Pairs of these lugs hang under a lift cart's 12 mm deck plate and take the pivot pin of a scissor arm between them. The pin is 60 in diameter and its axis is 110 below the plate's underside. An arm's pair has its inner faces 146 apart, and can be pulled away from the deck with 55 kN or pushed toward it with 26. A cross rib stands 114 from the pin on one side, and another arm comes as near as 132 below it. The pin's keeper is bolted under the pin with two M10 bolts, 37 below its axis and 60 apart. 80 a year.

At 28 kN a lug, strength in the eye is no issue: with a 75 mm radius and 25 mm of thickness, the section beside the hole carries 12 MPa. The eye is this large to hold the keeper's two M10 threads, which keep 22 mm of metal outside them.

The root matters more, since the load has to enter a 12 mm plate. I widen the lug to 220 there, which spreads the pull and still clears the cross rib by 4 mm.

It is laser-cut from S355. The 60 mm eye is bored after the deck is welded, so that all four line up whatever the welding has moved. Both edges of the bore have a 1 mm lead-in for the pin. Every lug has the keeper's holes, so there are no hands to mix up.

The model, in FreeCAD:

```python
"""Deck lug."""

import FreeCAD as App
import Part
from FreeCAD import Vector
from math import acos, atan2, cos, hypot, pi, sin

SIDES = (-1, 1)
lead_in = 1
fork_t = 25
deck_lug_r, deck_lug_root = 75, 220
pin_d = 60
keeper = (30, 84)
keeper_bite = 8
keeper_pitch = 60
keeper_bolt = (10, 25)
deck_t = 12
deck_pivot_drop = 122


def band(*circles):
    """The outline of a band round circles (x, y, radius), listed anticlockwise; a radius of 0 is a corner."""
    normals = [atan2(b[1] - a[1], b[0] - a[0]) - acos((a[2] - b[2]) / hypot(b[0] - a[0], b[1] - a[1])) for a, b in zip(circles, circles[1:] + circles[:1])]
    on = lambda circle, angle: Vector(circle[0] + circle[2] * cos(angle), circle[1] + circle[2] * sin(angle), 0)
    edges = []
    for k, circle in enumerate(circles):
        arrive, leave = normals[k - 1], normals[k]
        if circle[2]:
            edges.append(Part.Arc(on(circle, arrive), on(circle, arrive + (leave - arrive) % (2 * pi) / 2), on(circle, leave)).toShape())
        edges.append(Part.LineSegment(on(circle, leave), on(circles[(k + 1) % len(circles)], leave)).toShape())
    return Part.Face(Part.Wire(edges))


def keeper_holes(d, turn):
    """The two bolts of a keeper that lies on the side `turn` of a pin."""
    rotation = App.Rotation(Vector(0, 0, 1), turn)
    return [rotation.multVec(Vector(d / 2 - keeper_bite + keeper[0] / 2, s * keeper_pitch / 2, 0)) for s in SIDES]


def rims(part, d):
    """The lowest and the highest circular edges of this diameter on a piece."""
    circles = [e for e in part.Edges if isinstance(e.Curve, Part.Circle) and abs(2 * e.Curve.Radius - d) < 1e-3]
    levels = [e.Curve.Center.z for e in circles]
    return [e for e, z in zip(circles, levels) if z < min(levels) + 1e-3 or z > max(levels) - 1e-3]


def fork_lug(outline, keeper_turn):
    base = Vector(0, 0, -fork_t / 2)
    lug = outline.translated(base).extrude(Vector(0, 0, fork_t))
    lug = lug.cut(Part.makeCylinder(pin_d / 2, fork_t, base))
    for place in keeper_holes(pin_d, keeper_turn):
        lug = lug.cut(Part.makeCylinder(keeper_bolt[0] / 2, fork_t, place + base))
    return lug.makeChamfer(lead_in, rims(lug, pin_d))


top = deck_pivot_drop - deck_t

result = fork_lug(band((0, 0, deck_lug_r), (deck_lug_root / 2, top, 0), (-deck_lug_root / 2, top, 0)), 270)
Part.show(result)
```
